Part: the plate that closes the top of the stacker's rising inner mast. The lift plungers push it up and the chain sheaves hang from it.

Datums: truck centre plane for x; mast centreline for y, positive towards the forks.
- Two 40 mm plungers, M12 thread in the end: x ±394, y −17.
- Inner rails, under the plate: x ±269 to ±314, y ±57.5.
- Sheaves, on welded hangers: x ±195; 16.6 kN down on each.
- A folded band, 12 thick, surrounds the plate: inner faces at y −80 and x ±428, inner corner radius 33. It is 59 deep at mid span.
- A rib, 20 thick and 59 deep, stands behind, its front face at y 65.5.

The fixed mast's rails end 5 mm under the plate when the mast is down. Build rate 300 a year.

Force enters at the plungers and leaves at the sheaves, 199 mm further in: 16.6 kN x 199 mm = 3.3 kN m. A 20 mm plate, 145.5 mm deep, would take that alone at 340 MPa, too near S355's yield, which is 345 at this thickness. Welded to band and rib it becomes the web of a channel, and the stress falls to about 126 MPa. So 20 mm is enough, provided that both are welded along it.

The outline is laser cut to fill the frame: 856 mm wide between the band's sides, and back to the rib. The front corners have a 34 mm radius, 1 mm more than the band's inside, so that the plate seats on the flats. The rear edge lies 8 mm behind the rails, which leaves a ledge for their weld.

Two countersunk holes take M12 screws down into the plungers.

CAD program (FreeCAD, mm):

```python
"""Crown plate. Its underside lies at z = 0; y counts from the truck's steering axis, so the mast centreline is at y = MAST_Y."""

import FreeCAD as App
import Part
from FreeCAD import Vector

CLEAR = {3: 3.4, 4: 4.5, 5: 5.5, 6: 6.6, 8: 9, 10: 11, 12: 13.5, 16: 17.5}  # clearance holes; a hole at a screw's own size is tapped
RAIL_WALL = 18
MAST_ROLLER_D = 78
ROLLER_PLAY = 1
PLATE_T = 20
MAST_Y = 372
MAST_W = MAST_ROLLER_D + ROLLER_PLAY + 2 * RAIL_WALL
MAST_REAR = MAST_Y + MAST_W / 2
BAND_HALF = 440
BAND_R = 45
CROWN_FRONT = 280
CROWN_T = 12
CROWN_REAR = MAST_REAR + 8
RAM_X = 394
RAM_Y = 355


def round_corners(shape, y, radius):
    """Round the upright edges at y."""
    edges = [e for e in shape.Edges
             if abs(e.CenterOfMass.y - y) < 1e-3 and abs(e.CenterOfMass.z - PLATE_T / 2) < 1e-3]
    return shape.makeFillet(radius, edges)


def sunk_holes(shape, size, spots):
    """Holes for ISO 10642 countersunk screws, in the top face."""
    head = 1.12 * size + 0.1
    for x, y in spots:
        shape = shape.cut(Part.makeCylinder(CLEAR[size] / 2, PLATE_T + 2, Vector(x, y, -1)))
        shape = shape.cut(Part.makeCone(0, head, head, Vector(x, y, PLATE_T - head)))
    return shape


half_width = BAND_HALF - CROWN_T
front = CROWN_FRONT + CROWN_T

plate = Part.makeBox(2 * half_width, CROWN_REAR - front, PLATE_T, Vector(-half_width, front, 0))
plate = round_corners(plate, front, BAND_R - CROWN_T + 1)
plate = round_corners(plate, CROWN_REAR, 4)
plate = sunk_holes(plate, 12, [(RAM_X, RAM_Y), (-RAM_X, RAM_Y)])

result = plate
Part.show(result)
```
